Two of these guide the vertical slide of a small router, one on each side of its ball screw; that makes 120 a year.

1. They run in closed ball bushes for 12 mm shafts.
2. The slide's lower and upper plates are 305 mm apart, held square by another part. The rod must not push them apart.
3. A clamp 13 mm high, bored 12.02 mm, grips the rod at each plate. At the lower plate, 10 mm thick, an M5 × 20 screw also draws it down.
4. With the slide at its lowest, the two bushes on a rod sit 149 and 243 mm above the lower plate. The lower one then presses sideways with up to 210 N.
5. Fitters should not have to check which end is up. Fine dust is present.

Ball bushes need a hard, true surface, so I start from hardened and hard-chromed 12 mm shafting and work only on its ends. Chrome on soft bar would not do: the balls would dent the steel under it.

The length is 304.5 mm. Drawn down onto the lower plate, the rod ends 0.5 mm short of the upper one, so it cannot disturb the part that squares them. The upper clamp still grips 11.5 of its 13 mm.

Each end has an M5 thread 12 mm deep, which takes the 10 mm of screw that passes the plate. Only the lower one is used, but with both tapped the rod goes in either way up. Chamfers of 1 mm ease it through the bush seals.

Held at both ends, the rod bends 210 × 149³ × 156³/(3 × 206,000 × 1,018 × 305³) = 0.15 mm from the lower bush's load alone. The bush size fixes that diameter, and the flex reaches the cutter enlarged.

The part in build123d (millimetres):

```python
"""Z rod."""

from build123d import *

PITCH = {3: 0.5, 4: 0.7, 5: 0.8, 6: 1, 8: 1.25}  # metric coarse threads
TAP_DRILL = {3: 2.5, 4: 3.3, 5: 4.2, 6: 5, 8: 6.8}
DRILL_POINT = 0.3  # of the diameter, at 118 degrees
ROD_D = 12
ROD_THREAD = 12
SHAFT_CHAMFER = 1
SLIDE_LOW, SLIDE_TOP = 279, 584  # inner faces of the slide's lower and upper plates, as heights in the machine
SLIDE_SPAN = SLIDE_TOP - SLIDE_LOW
ROD_L = SLIDE_SPAN - 0.5  # ends short of the upper plate, so it cannot push the two plates apart
LOW = (Align.CENTER, Align.CENTER, Align.MIN)
UP = Vector(0, 0, 1)


def place(origin, z=(0, 0, 1), x=None):
    return Location(Plane(origin, z_dir=z, x_dir=x))


def tapped_hole(m, depth):
    """A blind thread under z = 0, drilled three pitches deeper."""
    core, floor = TAP_DRILL[m], depth + 3 * PITCH[m]
    with BuildPart() as hole:
        with BuildSketch(Plane.XZ):
            Polygon((0, 0), (0, -floor - DRILL_POINT * core), (core / 2, -floor), (core / 2, -depth), (m / 2, -depth), (m / 2, 0), align=None)
        revolve(axis=Axis.Z)
    return hole.part


d = ROD_D
length = ROD_L
m = 5
depth = ROD_THREAD

hole = tapped_hole(m, depth)
with BuildPart() as shaft:
    Cylinder(d / 2, length, align=LOW)
    chamfer(shaft.edges().filter_by(GeomType.CIRCLE), SHAFT_CHAMFER)
    with Locations(place((0, 0, length)), place((0, 0, 0), -UP)):
        add(hole, mode=Mode.SUBTRACT)

result = shaft.part
```
